- Closes the outer face of an arm joint's side cheek, over screw heads and a lead channel.
- Datum: the joint's axis on that face; x toward the arm's yoke.
- Cheek outline: a 45 mm radius about the axis and a 32 mm radius about x = 33, joined by tangents, with a 1 mm chamfer round the edge.
- Under the cover: a recess of 24 mm radius, a 9 mm channel out to x = 58.5, a 9 mm cross slot at x = 54 out to y = ±13, and 6 mm dowel holes at (53, ±17). Everything in them lies at least 0.5 mm below the face.
- M3 threads in the cheek: four on a 76 mm circle, at 45° to x.
- Rain, mud and knocks against door frames. No working load.
- Comes off to reach the leads.
- 100 a year.

Nothing stands above the cheek's face, so a flat plate is enough: 1.5 mm 5052, laser-cut, with no fold and no second operation.

The outline follows the cheek's, 1 mm inside it. The cover then ends where the cheek's chamfer begins, and no edge overhangs to catch on a door frame. It measures 108 × 88 mm.

The tight spot is at the dowel holes, where 1.7 mm of land is left between hole and edge. That is enough for a bead of liquid gasket, but the bead has to be laid with care there.

Four M3 button screws hold it through 3.4 mm holes. Their low heads stand only 1.7 mm proud, and a mechanic needs one key to open the channel.

The part in FreeCAD (millimetres):

```python
"""Main cheek cover. z points into the joint, and the cheek's outer face lies at z = -13.5: the cover runs from there out to z = -15."""

import math
import FreeCAD as App
import Part
from FreeCAD import Vector

RING_T = 4
GAP = 0.5
NOSE = RING_T + GAP  # spigot of whatever a joint turns
COVER_T = 1.5
CHEEK_EDGE = 1

DRUM_D = 90
CHEEK = 9  # the drive cheek's thickness
TAIL = (33, 32)  # the cheek's tail: centre, radius
SCREW_HOLE = 3.4


def circle_of(pcd, count, z=0, start=0):
    angles = [math.radians(start + k * 360 / count) for k in range(count)]
    return [Vector(pcd / 2 * math.cos(a), pcd / 2 * math.sin(a), z) for a in angles]


def cheek_outline(z, inset=0):
    """A disc like the drum's end, with a tail that reaches down over the yoke."""
    far, r, big = TAIL[0], TAIL[1] - inset, DRUM_D / 2 - inset
    cos = (big - r) / far
    sin = math.sqrt(1 - cos * cos)
    disc_top, disc_bottom = Vector(big * cos, big * sin, z), Vector(big * cos, -big * sin, z)
    tail_top, tail_bottom = Vector(far + r * cos, r * sin, z), Vector(far + r * cos, -r * sin, z)
    disc = Part.Arc(disc_top, Vector(-big, 0, z), disc_bottom)
    tail = Part.Arc(tail_bottom, Vector(far + r, 0, z), tail_top)
    return Part.Face(Part.Wire([
        disc.toShape(),
        Part.LineSegment(disc_bottom, tail_bottom).toShape(),
        tail.toShape(),
        Part.LineSegment(tail_top, disc_top).toShape(),
    ]))


cover = cheek_outline(-NOSE - CHEEK, CHEEK_EDGE).extrude(Vector(0, 0, -COVER_T))
for point in circle_of(DRUM_D - 14, 4, -NOSE - CHEEK - COVER_T - 1, 45):
    cover = cover.cut(Part.makeCylinder(SCREW_HOLE / 2, COVER_T + 2, point))

result = cover
Part.show(result)
```
